Wires run through the middle of a robot's wrist joint, inside a motor shaft that spins at 3030 rpm. This part keeps them off the shaft and turns with the slow output flange. Heights are from the shoulder in the flange on which it seats.

- Flange: socket 10.93 mm across from 0 to 6 mm; below the shoulder, a 10 mm hole through a 1 mm floor.
- Motor shaft: 12 mm bore, from 6.5 to 73.6 mm.
- Encoder ring magnet: 10 mm bore, 1.5 mm thick, seated at 74 mm and turning with this part.
- A bush in the circuit board, 10.2 mm across, steadies the free end from 76 mm up.
- A plastic wire guard enters each end by 4 mm, is 8.8 mm across there and stands 1.5 mm proud.
- The eight wires are tied at 90.6 mm, in a bundle 3 mm across. They twist one full turn between there and the lower guard's mouth, and bear 3950° per metre.
- 900 a year.

Only 12 mm is free inside the shaft. The wires' bundle is 3 mm across where it is tied, but they must lie loose to twist, so the tube takes little of the room. The tube is 10.96 mm outside with a 9 mm bore, which leaves 0.52 mm to the spinning shaft all round.

It is turned from drawn 6061 tube and then ground, because two press fits depend on its diameters: 0.03 mm in the flange's socket and 0.02 mm under the ring magnet. The neck for the magnet is 10.02 mm across, so the body ends in a shoulder at 74 mm that sets the magnet's height. The same neck runs on through the board's bush with 0.09 mm of play on the radius.

Below the seat a 9.9 mm nose passes the flange's floor and reaches 6 mm down. It lengthens the stretch in which the wires twist to 98 mm, so a full turn gives 3670° per metre. Without it they would twist 3910, almost at their limit.

CAD program (build123d, mm):

```python
"""Small cable tube. The flange's shoulder, from which the brief counts heights, lies at z = -43."""

import math
from types import SimpleNamespace
from build123d import *

WRIST_STEP = 94.65  # axis 4 to axis 6
PILOT_PLAY = 0.02  # off a spigot's radius
HUB_PRESS = 0.01
SLIDE_RING_T, BAND_PROUD = 1, 0.6
BAND_STRETCH = 0.013
CAN_PILOT = 3
PRELOAD_ROOM = 1.5  # for the spring under the front bearing
BOARD_T, BOARD_LIFT = 1.6, 12
STAR_T = 1.5
SHIM_T, LINING_T = 0.5, 1  # shim ring and friction washers of the brake's clutch
ENCODER_TOP = 9.6  # code disc's face above the motor can, 1.35 under its reader
HUB_STEP = 0.5  # shoulder under each encoder hub
MAGNET_LIFT = 0.4
STEADY_PLAY = 0.1
STEADY_WALL = 1
PIN_CLEAR = 0.5
PIN_FLOOR = 1
PIN_AIR = 0.2


def module(**sizes):
    """One size of joint module: its given sizes, and the heights that they stack up to."""
    j = SimpleNamespace(**sizes)
    j.bore = j.r - j.wall
    j.end = -j.out + j.rim + j.gap
    j.gear0 = j.end + j.disc
    j.gear1 = j.gear0 + j.gear_l
    j.web1 = j.gear1 + j.web
    j.can_seat = j.web1 + CAN_PILOT
    j.stack0 = j.web1 + j.m + 2 + j.winding
    j.stack1 = j.stack0 + j.stack
    j.roof0 = j.stack1 + j.winding + 1
    j.rear1 = j.roof0 + j.bearing_w
    j.star0 = j.rear1 + SHIM_T + LINING_T
    j.roof1 = j.star0 - PIN_CLEAR
    j.roof = j.roof1 - j.roof0
    j.pin_l = j.roof - PIN_FLOOR - PIN_AIR
    j.discs0 = j.star0 + STAR_T + LINING_T
    j.clip0 = j.discs0 + j.discs * j.spring_h
    j.code0 = j.clip0 + j.clip_t + 0.8
    j.shaft1 = j.roof1 + ENCODER_TOP
    j.board0 = j.roof1 + BOARD_LIFT
    j.board1 = j.board0 + BOARD_T
    j.wave1 = j.gear1 - 2
    j.mesh0 = j.wave1 - j.mesh_l
    j.wave0 = j.wave1 - j.wave_l
    j.floor = j.gear0 - 1.5
    j.shaft0 = j.floor + 0.5
    j.seal0 = j.floor + 1
    j.front0 = j.seal0 + j.seal_w + 0.5 + PRELOAD_ROOM
    j.front1 = j.front0 + j.bearing_w
    j.hub0 = j.stack0 - 3
    j.tube0 = j.floor - j.tube_seat
    j.nose0 = j.tube0 - j.tube_nose
    j.magnet0 = j.shaft1 + MAGNET_LIFT
    j.tube1 = j.board1 + STEADY_WALL
    j.steady_r = j.tube_r - HUB_STEP + STEADY_PLAY
    j.ring_r = j.r + BAND_PROUD - j.band_t - SLIDE_RING_T
    j.band_r = (j.ring_r + SLIDE_RING_T) * (1 - BAND_STRETCH)
    j.thread = j.screw_l - j.rim - j.washer_t + 1.5  # depth of a coupling's threads
    step = 360 / (j.screws + 2)
    j.coupling = [side + k * step for side in (0, 180) for k in range(1, j.screws // 2 + 1)]
    return j


SMALL = module(
    name="Small", rated=11, peak=28, gear_torques=(7.8, 11, 54), motor_amps=1.6,
    r=37.5, branch_r=37, branch=WRIST_STEP - 47, blend=5, out=47, rim=3, gap=4, band_t=1.6,
    slant=18, slant_z=26, relief=51, cap_top=57, cap_tilt=2, cap_edge=8, post_r=30.5, posts={60: 50, 180: 50, 300: 50},
    m=3, screws=8, screw_l=10, screw_r=30.5, head_af=5.5, head_h=2, washer_d=7, washer_t=0.5,
    wall=3.2, pilot_r=26, neck_r=26, twist=15, disc=4.5, web=5, can_screws=(0, 120, 240),
    gear=14, gear_r=35, gear_l=23.5, ring_l=16, race_r=26.5, spline_r=25, flex_r=17.9, brim_r=28,
    mesh_l=6, cam_r=12.5, wave_l=7.5, wave_r=8.5, wave_groove_r=8.1, wave_clip_t=1,
    ring_screws=8, ring_screw_r=32, ring_screw_l=20, spline_screws=8, spline_screw_r=22, spline_screw_l=10,
    stator_r=25, stator_bore_r=17.5, stack=8, winding=4, can_r=27, lead_r=21, lead_hole=5,
    bearing="6802", journal_r=7.5, bearing_r=12, bearing_w=5, seal_w=4, web_seal_r=15, front_seal_r=10.5, seal_lead=1, snap_t=1.2,
    shaft_bore_r=6, track_r=7.5, collar_r=11, rotor_r=13, star_bore_r=7.5, groove_r=7.15, clip_t=1,
    tube_r=5.5, tube_wall=1, tube_seat=6, tube_nose=6, pin_r=19, code_r=16, magnet_r=9, bundle=3,
    clutch_r=10.5, spoke=(4, 2), discs=5, spring_t=0.3, spring_h=0.4, spring_free=0.7, spring_force=48,
    board_r=32.5, board_flat=25, board_post_r=22, plugs={"J1": (-17, 13), "J2": (17, 0), "J3": (-9.5, -14.5)},
)


def broken(outline):
    """The corners (r, z) of a turned outline; a third number chamfers that corner."""
    points = []
    for k, (r, z, *edge) in enumerate(outline):
        if not edge:
            points.append((r, z))
            continue
        for other in (outline[k - 1], outline[(k + 1) % len(outline)]):
            share = edge[0] / math.dist((r, z), other[:2])
            points.append((r + (other[0] - r) * share, z + (other[1] - z) * share))
    return points


def figure(points, plane=Plane.XY, corner=0):
    """A closed outline as a sketch that faces the way of its plane."""
    area = sum(a[0] * b[1] - b[0] * a[1] for a, b in zip(points, [*points[1:], points[0]]))
    with BuildSketch(plane) as sketch:
        Polygon(*(points if area > 0 else points[::-1]), align=None)
        if corner:
            fillet(sketch.vertices(), corner)
    return sketch.sketch


def turn(outline, mode=Mode.ADD):
    revolve(figure(broken(outline), Plane.XZ), Axis.Z, mode=mode)


def cable_tube_outline(j, stock=0):
    """It turns with the output, keeps the wires off the spinning shaft and carries the absolute encoder's ring on a shoulder.
    Its nose passes the flange, and lengthens the stretch in which the wires twist."""
    bore, outside, neck, nose = j.tube_r - j.tube_wall, j.tube_r - PILOT_PLAY + stock, j.tube_r - HUB_STEP + HUB_PRESS + 2 * stock, guard_collar_r(j)
    return [(bore, j.nose0), (nose, j.nose0, 0.2), (nose, j.tube0), (outside, j.tube0, 0.2), (outside, j.magnet0), (neck, j.magnet0), (neck, j.tube1, 0.2), (bore, j.tube1)]


def guard_collar_r(j):
    return j.tube_r - HUB_STEP - 0.05


outline = cable_tube_outline(SMALL)

with BuildPart() as piece:
    turn(outline)

result = piece.part
```
